- Fixed spindle for a small roller that wire runs over.
- Datum: the inner face of one sheet cheek; the other cheek's inner face is 64 mm away. Each cheek is 2 mm thick with a 6.6 mm hole for an M6 x 10 screw.
- The roller turns on two oil-soaked bronze bushes, 10 mm bore and 10 mm long, one at each end.
- Motion: up to 2,400 rpm, starting and stopping all day.
- Load: a few newtons; 130 N at mid-length when the wire snags.
- Indoors, sometimes damp. One per stand, 200 a year.

Bronze bushes want a smooth, hard-wearing steel surface, so this is C45 bright bar, ground to 9.94 mm. That leaves 0.06 mm in the bushes for oil. It is only oiled, since plating would spoil the ground size.

The length is 64 mm, the full distance between the cheeks. The screws pull the cheeks against its ends, so it also braces them and can't turn.

Each end has an M6 thread 12 mm deep. A screw reaches in less than 8 mm, so it clamps before it bottoms. The ends have 0.5 mm chamfers to start the bushes.

In a snag it sees 130 x 64 / 4 = 2.1 Nm, or 22 MPa.

The part in CadQuery (millimetres):

```python
"""Lying spindle."""

import cadquery as cq

THIN = 2
EDGE = 0.5  # chamfer on turned ends
PITCH = {3: 0.5, 4: 0.7, 5: 0.8, 6: 1, 8: 1.25, 10: 1.5, 12: 1.75}
FORK_W = 68
SPINDLE_D = 9.94
SPINDLE_TAP = 12
LYING_L = FORK_W - 2 * THIN


def turned(*profile):
    return cq.Workplane("XZ").polyline(profile).close().revolve(360, (0, 0, 0), (0, 1, 0))


def tapped(d, depth):
    """A blind thread, with three pitches of core hole and the drill's point under it."""
    core, floor = (d - PITCH[d]) / 2, -depth - 3 * PITCH[d]
    return turned((0, 0), (d / 2, 0), (d / 2, -depth), (core, -depth), (core, floor), (0, floor - 0.6 * core))


d = SPINDLE_D
length = LYING_L
thread = 6
depth = SPINDLE_TAP

tap = tapped(thread, depth)

result = (
    cq.Workplane("XY")
    .circle(d / 2)
    .extrude(length)
    .edges("%CIRCLE")
    .chamfer(EDGE)
    .cut(tap.rotate((0, 0, 0), (1, 0, 0), 180))
    .cut(tap.translate((0, 0, length)))
)
```
